- Carries two battery packs under a drone's belly. They slide in and out along x.
- Datum: the middle of the cage's underside; z up.
- Packs: 10.5 kg each, 236 long, 172 wide, 156 high with the handle, side by side at y = ±93.5. They warm up in flight and need air.
- Belly: flat, at z = 162. M5 screws come down through it at x = -110, -15 and 80, y ±177; no spanner reaches their lower ends.
- Two 8 mm posts, 160 long, hang from the belly at x ±85, y = 0, with M4 threads for the floor.
- End panels: 375 wide, outer faces at x ±125. M4 screws enter them through the cage's sides, at x ±112, z 25, 80 and 135.
- Load: three times the packs' weight, 620 N. Rain and dust.
- 200 a year.

Floor, two sides and two top flanges can be one strip of sheet with four bends, so there is no seam to weld or rivet. I use 2 mm 5052-H32, which folds without cracking at an inside radius of 2. It is laser cut, since 200 a year don't pay for a punch tool.

The flanges turn inward by 24 mm and take pressed-in M5 nuts, as no spanner gets there.

Holes let air through and save weight. The sides have 14 mm holes at a pitch of 21, which leaves about 7 mm between them. The floor has 26 mm holes at 38, with 12 mm between. The row along the middle of the floor is left out, because the two posts pull there: they halve the floor's span of 380, so that it doesn't sag under the packs.

The side holes stop short of the end-panel screws. The whole is black anodised.

CAD program (CadQuery, mm):

```python
"""Cage."""

import cadquery as cq

CLEAR = {3: 3.4, 4: 4.5, 5: 5.5, 6: 6.6, 8: 8.5}  # clearance holes
SHEET_T, SHEET_R = 2, 2
CAGE_L = 250
CAGE_W = 380
CAGE_H = 162
CAGE_FLANGE = 24
CAGE_SCREWS = [(x, y) for x in (-110, -15, 80) for y in (-177, 177)]
MESH_D, MESH_PITCH, MESH_ROW = 14, 21, 18
FLOOR_MESH_D, FLOOR_MESH_PITCH, FLOOR_MESH_ROW = 26, 38, 34
SIDE_SCREW_X = 13
SIDE_SCREW_Z = (-55, 0, 55)
CLINCH = {4: (5.4, 7.9), 5: (6.4, 8.7)}  # shank and body of the clinch nuts
CAGE_POSTS = [(-85, 0), (85, 0)]


def mesh(columns, rows, pitch, row):
    """Centres of staggered perforations."""
    return [((i - (columns - 1 - j % 2) / 2) * pitch, (j - (rows - 1) / 2) * row) for j in range(rows) for i in range(columns - j % 2)]


def rods(plane, points, d, length):
    """Cylinders that stand on a plane: the cutters for a pattern of holes."""
    return cq.Workplane(plane).pushPoints(points).circle(d / 2).extrude(length)


CAGE_MESH = [(x, z + CAGE_H / 2 - 2) for x, z in mesh(10, 7, MESH_PITCH, MESH_ROW)]
CAGE_FLOOR_MESH = [(x, y) for x, y in mesh(6, 9, FLOOR_MESH_PITCH, FLOOR_MESH_ROW) if y]
CAGE_SIDE_HOLES = [(side * (CAGE_L / 2 - SIDE_SCREW_X), CAGE_H / 2 - 1 + z) for side in (-1, 1) for z in SIDE_SCREW_Z]

y, lip = CAGE_W / 2, CAGE_W / 2 - CAGE_FLANGE
side = cq.Plane.named("XZ", origin=(0, y, 0))
floor = cq.Plane.named("XY")
top = cq.Plane.named("XY", origin=(0, 0, CAGE_H))

inside = (
    cq.Workplane("XY", origin=(0, 0, SHEET_T))
    .box(CAGE_L, CAGE_W - 2 * SHEET_T, CAGE_H - 2 * SHEET_T, centered=(True, True, False))
    .edges("|X")
    .fillet(SHEET_R)
)
opening = cq.Workplane("XY", origin=(0, 0, CAGE_H / 2)).box(CAGE_L, 2 * lip, CAGE_H, centered=(True, True, False))

cage = (
    cq.Workplane("XY")
    .box(CAGE_L, CAGE_W, CAGE_H, centered=(True, True, False))
    .edges("|X")
    .fillet(SHEET_R + SHEET_T)
    .cut(inside)
    .cut(opening)
    .cut(rods(side, CAGE_MESH, MESH_D, CAGE_W))
    .cut(rods(side, CAGE_SIDE_HOLES, CLEAR[4], CAGE_W))
    .cut(rods(floor, CAGE_FLOOR_MESH, FLOOR_MESH_D, SHEET_T))
    .cut(rods(floor, CAGE_POSTS, CLEAR[4], SHEET_T))
    .cut(rods(top, CAGE_SCREWS, CLINCH[5][0], -SHEET_T))
)

result = cage
```
